Lower half of a toy quadcopter's airframe. Datum: body centre in the seam plane, z up, nose to −y; four arms at 45°, u along, v across. Sizes in mm.

- Upper shell: 3.4 bosses end at z −2 at (±32.5, 0), (0, 32.5), u 68, and at z −1 at u 112, v ±7.6; screws 1.7 x 7 from below.
- Drive carrier: lies on z −2; 20.4 pilot at u 122.5; 1.55 slot at u 100.5; 10.4 motor sleeve at u 111.2.
- Gear 19.6 (u 122.5) and pinion 4.1 (u 111.2) reach z −7.8.
- Battery bay: 30.8 wide, nose to y 22.2; screws (±19.2, ±9).
- Skids on z −10.5: 2 mm pegs (±39.6, ±32), screws (±31, ±27.8).
- Lens 18.75 x 5.35 at u 85, flange on z −4.4; on the flange a light strip 26.4 x 7.4, centred at u 84.25.
- Switch 3.7 x 8.6 and camera socket 3.7 x 6.2 at x ±22.6.
- Two lead pairs per arm.
- 1 m fall, 107 g; 60,000 a year.

The shell must hold many neighbours in place and still bend in a fall, so it is injection moulded in PP with 0.8 mm walls.

Everything is shaped to draw straight up or down. Screw wells open below, and seats for carriers, lenses, switch and socket open above. The bay's opening runs out through the nose.

- Each pod has a keyhole-shaped skirt round the gears, about 0.35 mm clear of the main gear. It keeps fingers and grass off the teeth's sides, but stays open below.
- A 1.6 mm peg grips the carrier's 1.55 mm slot and stops it from turning.
- Cross ribs stiffen the arms. Slots in three of them, 1.6 mm wide at the mouth and tapered, wedge the leads.
- Ears 1.2 mm tall on two ribs per arm locate the upper shell.
- Flat plinths under the arm roots carry the skids, with 5.5 mm bosses for their screws.

The part in CadQuery (millimetres):

```python
"""Lower shell."""

import cadquery as cq
from math import atan2, degrees, hypot, radians, tan

REACH = 245 / 2
SEAM = 64  # floor to the seam
WALL = 0.8
DRAFT, SHUT_DRAFT = 1, 3  # of walls, and of faces on which the mould shuts
SLIDE_DRAFT = 0.55
SAUCER_R = 39.5
BOWL_DEPTH, BOWL_EDGE, BOWL_FLOOR_R, BOWL_ROUND = 11.5, 2.8, 30, 5
ARM_ROWS = [
    (20, 12.2, 12.0, 0.58, 9.0, 0.60),
    (38, 11.3, 10.8, 0.58, 8.8, 0.60),
    (55, 10.0, 9.7, 0.58, 8.2, 0.60),
    (70, 8.7, 8.8, 0.58, 7.2, 0.60),
    (83, 8.0, 8.3, 0.58, 6.7, 0.60),
    (94, 7.7, 8.1, 0.58, 6.7, 0.60),
    (101, 7.9, 8.0, 0.57, 6.7, 0.62),
    (107, 8.9, 7.1, 0.58, 7.0, 0.70),
    (112, 10.3, 5.4, 0.68, 7.2, 0.75),
    (117, 11.6, 4.6, 0.78, 7.2, 0.75),
    (120, 12.1, 4.5, 0.80, 7.2, 0.75),
    (REACH, 12.2, 4.5, 0.80, 7.2, 0.75),
]
PLINTH_U, PLINTH_RAMP, PLINTH_W, PLINTH_DEPTH, PLINTH_NOSE, PLINTH_ROUND = (20, 59), 12, 17.6, 10.5, 6, 1.8
SKIRT_BORE, SKIRT_DEPTH, PINION_BORE = 20.4, 8.2, 5.6
CAP_TOP = 17
GILL_W, GILL_COUNT = 1.1, 4
LOWER_GILL, LOWER_GILL_PITCH = ((62.5, 5.6), (61.7, 6.7)), 3.2
PILOT_D, CLEAR_D, BOSS_D, WELL_D = 1.4, 2.0, 3.4, 3.7
BOSS_Z, WELL_FLOOR, SPIGOT = -2, 1, 0.8  # where the shells' bosses meet
ARM_SCREW_U, POD_SCREW_U, POD_SCREW_V, POD_SEAT = 68, 112, 7.6, -4.4  # one in each arm, and two through both shells and the carrier beside each motor
RIM_SCREWS = [(32.5, 0), (0, 32.5), (-32.5, 0)]
GUIDE_RIB_U, MIDDLE_RIB_U, COMB_NOTCH, EAR_H = 48.3, 66.9, 5.4, 1.2  # the middle rib stands between the gills
LANE_V, LANE_MOUTH, LANE_DEPTH, LANE_TAPER = 4.3, 1.6, 3, 5  # slots in the ribs, in which a pair of leads wedges below the seam
MODULE = 0.3
PINION_TEETH = 11
GEAR_TEETH = 64
CENTRES = MODULE * (PINION_TEETH + GEAR_TEETH) / 2 + 0.05
MOTOR_U = REACH - CENTRES
TAIL_U = 100.5
TAIL_PEG_D = 1.6
TAIL_PEG_TOP = 0.4
SLEEVE_D = 10.4
ROTORS = [("front right", 225, 1, 110), ("front left", 315, -1, 114), ("rear left", 45, 1, 109), ("rear right", 135, -1, 116)]
LENS_U = 85
LENS_L = 19
LENS_W = 5.6
LENS_SEAT = -4.4
LENS_RIBS = (80, 90)
STRIP_U = 84.25
STRIP_L = 26.4
STRIP_W = 7.4
BAY_W = 30.8
BAY_MOUTH = -37.3
BAY_REAR = 22.2
BAY_GAP = 0.15
BAY_SCREWS = [(sx * 19.2, sy * 9) for sx in (1, -1) for sy in (1, -1)]
SWITCH_X = 22.6
SWITCH_SIZE = (3.7, 8.6, 3.5)
SWITCH_THROW = 2
KNOB = 1.5
JACK_SIZE = (3.7, 6.2, 3.5)
JACK_MOUTH = (2.4, 4.4)
FLOOR_Z = WALL - BOWL_DEPTH
LEG_TOP = (SEAM - PLINTH_DEPTH, 24.8, 42, 32)
LEG_NOSE = 2.4
PEG_D = 2
SKID_SCREW = (31, 27.8)
SKID_BOSS_H = 5.5
ARM_ANGLES = [angle for _, angle, _, _ in ROTORS]


def slope(angle):
    return tan(radians(angle))


def post(d, z0, z1, draft=SLIDE_DRAFT):
    """A round post or hole, d across at z0, that narrows toward z1."""
    height, base = abs(z1 - z0), cq.Vector(0, 0, min(z0, z1))
    if not draft:
        return cq.Workplane(obj=cq.Solid.makeCylinder(d / 2, height, base))
    tip = d / 2 - height * slope(draft)
    low, high = (d / 2, tip) if z1 > z0 else (tip, d / 2)
    return cq.Workplane(obj=cq.Solid.makeCone(low, high, height, base))


def block(xs, ys, z0, z1, draft=0):
    """A rib, pad or window that spans xs and ys at z0 and narrows toward z1."""
    return (
        cq.Workplane("XY", origin=(sum(xs) / 2, sum(ys) / 2, z0))
        .rect(abs(xs[1] - xs[0]), abs(ys[1] - ys[0]))
        .extrude(z1 - z0, taper=draft)
    )


def about(middle, size):
    return middle - size / 2, middle + size / 2


def quarter_oval(half, foot, crown, full):
    """Control points of a quarter oval that leaves the parting line with draft."""
    rise = (crown - foot) * full
    return [(half, foot), (half - abs(rise) * slope(1.5), foot + rise), (half * full, crown), (0, crown)]


def half_oval(u, half, foot, crown, full):
    """Outline of the arm's section at u."""
    points = quarter_oval(half, foot, crown, full)
    return (
        cq.Workplane("YZ", origin=(u, 0, 0))
        .bezier(points)
        .bezier([(-x, y) for x, y in reversed(points)])
        .close()
        .val()
    )


def even(rows, count):
    """Rows at even steps on curves that pass through the given ones and never overshoot, so that a loft runs smoothly."""
    steps = [hypot(b[0] - a[0], max(abs(q - p) for p, q in zip(a[1:], b[1:]))) for a, b in zip(rows, rows[1:])]
    rates = [[(q - p) / h for p, q in zip(a, b)] for a, b, h in zip(rows, rows[1:], steps)]
    slopes = [rates[0], *([2 * p * q / (p + q) if p * q > 0 else 0 for p, q in zip(a, b)] for a, b in zip(rates, rates[1:])), rates[-1]]
    out = [rows[0]]
    for i in range(1, count - 1):
        s, k = i * sum(steps) / (count - 1), 0
        while s > steps[k]:
            s, k = s - steps[k], k + 1
        t, h = s / steps[k], steps[k]
        out.append(tuple((1 + 2 * t) * (1 - t) ** 2 * a + t * (1 - t) ** 2 * h * p + t * t * (3 - 2 * t) * b + t * t * (t - 1) * h * q
                         for a, b, p, q in zip(rows[k], rows[k + 1], slopes[k], slopes[k + 1])))
    return [*out, rows[-1]]


def inward(rows, k, column, inset):
    """How far a size shrinks at row k for a wall of that thickness."""
    a, b = rows[max(k - 1, 0)], rows[min(k + 1, len(rows) - 1)]
    return inset * hypot(1, (b[column] - a[column]) / (b[0] - a[0]))


def arm_body(inset=0):
    """Arm and pod below the seam; with an inset, the room inside."""
    foot = 0.2 if inset else 0
    rows = even(ARM_ROWS, 24)
    ovals = [(row[1] - inward(rows, k, 1, inset), foot, inward(rows, k, 4, inset) - row[4], row[5]) for k, row in enumerate(rows)]
    arm = cq.Workplane(obj=cq.Solid.makeLoft([half_oval(row[0], *oval) for row, oval in zip(rows, ovals)]))
    pod = (
        cq.Workplane("YZ", origin=(REACH, 0, 0))
        .bezier(quarter_oval(*ovals[-1]))
        .lineTo(0, foot)
        .close()
        .revolve(180, (0, 0, 0), (0, -1, 0))
    )
    return arm.union(pod)


def bowl(inset=0):
    """The lower body: a short rim, a slanting flank and a flat floor."""
    shift = inset * slope(22.5)
    corners = [(SAUCER_R - inset - (BOWL_EDGE - shift) * slope(2 * DRAFT), shift - BOWL_EDGE), (BOWL_FLOOR_R - shift, inset - BOWL_DEPTH)]
    return (
        cq.Workplane("XZ")
        .polyline([(0, inset), (0, inset - BOWL_DEPTH), *reversed(corners), (SAUCER_R - inset + inset * slope(2 * DRAFT), inset)])
        .close()
        .revolve(360, (0, 0, 0), (0, 1, 0))
        .edges("%CIRCLE and (not >Z)")
        .fillet(BOWL_ROUND - inset)
    )


def plinth(inset=0):
    """The flat seat of a skid's leg under each arm."""
    top = -0.4 if inset else -0.8
    ramp = cq.Plane((PLINTH_U[1], 0, -PLINTH_DEPTH), (0, 1, 0), (-PLINTH_DEPTH, 0, PLINTH_RAMP))
    beyond = cq.Workplane(ramp).workplane(offset=inset).rect(200, 200).extrude(-100)
    return (
        block((PLINTH_U[0], REACH), about(0, PLINTH_W - 2 * inset), top, inset - PLINTH_DEPTH, 2 * DRAFT)
        .cut(beyond)
        .faces(">X").edges("not |Y").fillet(PLINTH_NOSE - inset)
        .faces("<Z").edges("not <X").fillet(PLINTH_ROUND - inset)
    )


def gills(first, pitch):
    (u0, v0), (u1, v1) = first
    slots = cq.Workplane("XY")
    for flank in (1, -1):
        slots = slots.union(
            cq.Workplane("XY")
            .pushPoints([((u0 + u1) / 2 + k * pitch, flank * (v0 + v1) / 2) for k in range(GILL_COUNT)])
            .slot2D(hypot(u1 - u0, v1 - v0) + GILL_W, GILL_W, degrees(atan2(flank * (v1 - v0), u1 - u0)))
            .extrude(-CAP_TOP)
        )
    return slots


def beam(u):
    """Half width of the arm at u."""
    a, b = next((a, b) for a, b in zip(ARM_ROWS, ARM_ROWS[1:]) if u <= b[0])
    return a[1] + (b[1] - a[1]) * (u - a[0]) / (b[0] - a[0])


POD_SCREWS = [(POD_SCREW_U, s * POD_SCREW_V) for s in (1, -1)]
SCREW_SEAT = BOSS_Z - WELL_FLOOR


def arm_root():
    """The stretch of an arm that is hollowed together with the body."""
    return block((0, SAUCER_R + 2), about(0, REACH), -CAP_TOP, CAP_TOP)


def well_wall(top):
    return post(WELL_D + 2 * WALL + 0.2, -BOWL_DEPTH - 1, top)


def well_bore():
    """The way of a shell screw from below, and the socket that takes the upper shell's boss."""
    return (
        post(WELL_D + 0.15, -BOWL_DEPTH - 1, SCREW_SEAT)
        .union(post(CLEAR_D, SCREW_SEAT, BOSS_Z, 0))
        .union(post(BOSS_D + 0.1, 0, BOSS_Z))
    )


def cross_rib(u, notch, seat, lanes=()):
    """A rib across the lower arm, with a notch in its middle and a slot for each pair of leads."""
    rib = block(about(u, WALL + 0.3), about(0, 30), -BOWL_DEPTH, 0, SLIDE_DRAFT)
    rib = rib.cut(block(about(u, 4), about(0, notch + 0.1), 1, seat, SLIDE_DRAFT))
    for v in lanes:
        rib = rib.cut(block(about(u, 4), about(v, LANE_MOUTH), 0, -LANE_DEPTH, LANE_TAPER))
    return rib


def pod_seats():
    """Two pillars beside the motor, on which the carrier's lugs lie."""
    seats = cq.Workplane("XY")
    for u, v in POD_SCREWS:
        for d, top in ((WELL_D + 2 * WALL, POD_SEAT + WELL_FLOOR), (CLEAR_D + 2 * WALL + 0.1, BOSS_Z)):
            seats = seats.union(post(d, -SKIRT_DEPTH, top).translate((u, v, 0)))
            seats = seats.union(block(about(u, d - 0.1), (v, 1.5 * v), -SKIRT_DEPTH, top, SLIDE_DRAFT))
    return seats.cut(post(SLEEVE_D + 0.25, BOSS_Z, -SKIRT_DEPTH, SHUT_DRAFT).translate((MOTOR_U, 0, 0)))


def lower_arm_room():
    """The room in one lower arm, less its wells, ribs and the carrier's seat."""
    lanes = (LANE_V, -LANE_V)
    room = (
        arm_body(WALL)
        .union(plinth(WALL))
        .cut(well_wall(BOSS_Z + SPIGOT).translate((ARM_SCREW_U, 0, 0)))
        .cut(post(TAIL_PEG_D + 0.6, -SKIRT_DEPTH, BOSS_Z).translate((TAIL_U, 0, 0)))
        .cut(pod_seats())
        .cut(cross_rib(GUIDE_RIB_U, COMB_NOTCH, -5, lanes))
        .cut(cross_rib(MIDDLE_RIB_U, BOSS_D + 0.6, BOSS_Z, lanes))
        .cut(cross_rib(TAIL_U, COMB_NOTCH, BOSS_Z, lanes))
    )
    for u in LENS_RIBS:
        room = room.cut(cross_rib(u, STRIP_W + 0.3, LENS_SEAT))
    room = room.cut(block((STRIP_U + STRIP_L / 2 + 0.2, TAIL_U), about(0, WALL + 0.2), -SKIRT_DEPTH, BOSS_Z, SLIDE_DRAFT))  # the light strip's end stop
    return room.cut(block((REACH - 5, REACH + 15), about(0, 30), -BOWL_DEPTH, BOSS_Z, SLIDE_DRAFT))


def gear_well():
    return (
        post(SKIRT_BORE + 0.25, -1, -SKIRT_DEPTH - 1, 1.5 * DRAFT).translate((REACH, 0, 0))
        .union(post(PINION_BORE, -1, -SKIRT_DEPTH - 1).translate((MOTOR_U, 0, 0)))
    )


def lower_arm(room):
    """One arm of the lower shell with its plinth and the skirt round the gears, still solid at its root."""
    arm = (
        arm_body()
        .union(plinth())
        .union(post(SKIRT_BORE + 2 * WALL + 0.1, -3, -SKIRT_DEPTH).translate((REACH, 0, 0)))
        .union(post(PINION_BORE + 2 * WALL, -5, -SKIRT_DEPTH).translate((MOTOR_U, 0, 0)))
        .cut(room.cut(arm_root()))
        .cut(gear_well())
        .cut(gills(LOWER_GILL, LOWER_GILL_PITCH))
        .cut(well_bore().translate((ARM_SCREW_U, 0, 0)))
    )
    for u, v in POD_SCREWS:
        arm = arm.cut(post(WELL_D, -SKIRT_DEPTH, POD_SEAT).translate((u, v, 0)))
        arm = arm.cut(post(CLEAR_D, POD_SEAT, BOSS_Z, 0).translate((u, v, 0)))
    # the peg that clocks and grips the carrier
    arm = arm.union(post(TAIL_PEG_D, BOSS_Z, TAIL_PEG_TOP, 0).translate((TAIL_U, 0, 0)))
    arm = arm.union(post(TAIL_PEG_D, TAIL_PEG_TOP, TAIL_PEG_TOP + 0.6, 30).translate((TAIL_U, 0, 0)))
    arm = arm.cut(cq.Workplane("XY", origin=(LENS_U, 0, 0)).slot2D(LENS_L, LENS_W).extrude(-BOWL_DEPTH))
    # ears on the ribs locate the upper shell
    for u in (GUIDE_RIB_U, LENS_RIBS[1]):
        for s in (1, -1):
            arm = arm.union(block(about(u, WALL), (s * (beam(u) - WALL - 1.6), s * (beam(u) - WALL - 0.25)), -0.5, EAR_H, DRAFT))
    return arm


def bay_opening():
    """The bay narrows to the rear with its core."""
    grow, front = BAY_GAP + 0.1, BAY_MOUTH - 5
    half = [BAY_W / 2 + grow - (y - BAY_MOUTH) * slope(SLIDE_DRAFT) for y in (front, BAY_REAR)]
    return (
        cq.Workplane("XY", origin=(0, 0, 1))
        .polyline([(-half[0], front), (half[0], front), (half[1], BAY_REAR + grow), (-half[1], BAY_REAR + grow)])
        .close()
        .extrude(-(BOWL_DEPTH + 2), taper=SLIDE_DRAFT)
    )


PEG_X = LEG_TOP[2] - LEG_NOSE
SKID_PEGS, SKID_SCREWS = ([(sx * x, sy * y) for sx in (1, -1) for sy in (1, -1)] for x, y in ((PEG_X, LEG_TOP[3]), SKID_SCREW))


def belly():
    """The bowl's room, less the wells of its screws and the pockets of the switch and the camera's socket."""
    room = bowl(WALL)
    for x, y in RIM_SCREWS:
        room = room.cut(well_wall(BOSS_Z + SPIGOT).translate((x, y, 0)))
    for x, (w, l, _), (mouth_w, mouth_l) in ((SWITCH_X, SWITCH_SIZE, (KNOB, KNOB + SWITCH_THROW)), (-SWITCH_X, JACK_SIZE, JACK_MOUTH)):
        room = (
            room
            .cut(block(about(x, w + 2 * WALL + 0.4), about(0, l + 2 * WALL + 0.4), FLOOR_Z, FLOOR_Z + 2, DRAFT))
            .union(block(about(x, w + 0.25), about(0, l + 0.25), FLOOR_Z + 2, FLOOR_Z, DRAFT))
            .union(block(about(x, mouth_w + 0.7), about(0, mouth_l + 0.7), FLOOR_Z, -BOWL_DEPTH))
        )
    return room


arm_room = lower_arm_room()
arm = lower_arm(arm_room)
root_room = arm_room.intersect(arm_root())

shell = bowl()
for angle in ARM_ANGLES:
    shell = shell.union(arm.rotate((0, 0, 0), (0, 0, 1), angle))
shell = shell.cut(belly())
for angle in ARM_ANGLES:
    shell = shell.cut(root_room.rotate((0, 0, 0), (0, 0, 1), angle))
shell = shell.cut(bay_opening())
for x, y in SKID_SCREWS:
    shell = shell.union(post(BOSS_D + 0.2, WALL / 2 - PLINTH_DEPTH, SKID_BOSS_H - PLINTH_DEPTH).translate((x, y, 0)))
for places, bore in (
    (RIM_SCREWS, well_bore()),
    (BAY_SCREWS, post(CLEAR_D, -BOWL_DEPTH, FLOOR_Z, 0)),
    (SKID_SCREWS, post(PILOT_D, -PLINTH_DEPTH, SKID_BOSS_H - PLINTH_DEPTH)),
    (SKID_PEGS, post(PEG_D + 0.2, -BOWL_DEPTH, 2 * WALL - PLINTH_DEPTH, 0)),
):
    for x, y in places:
        shell = shell.cut(bore.translate((x, y, 0)))

result = shell
```
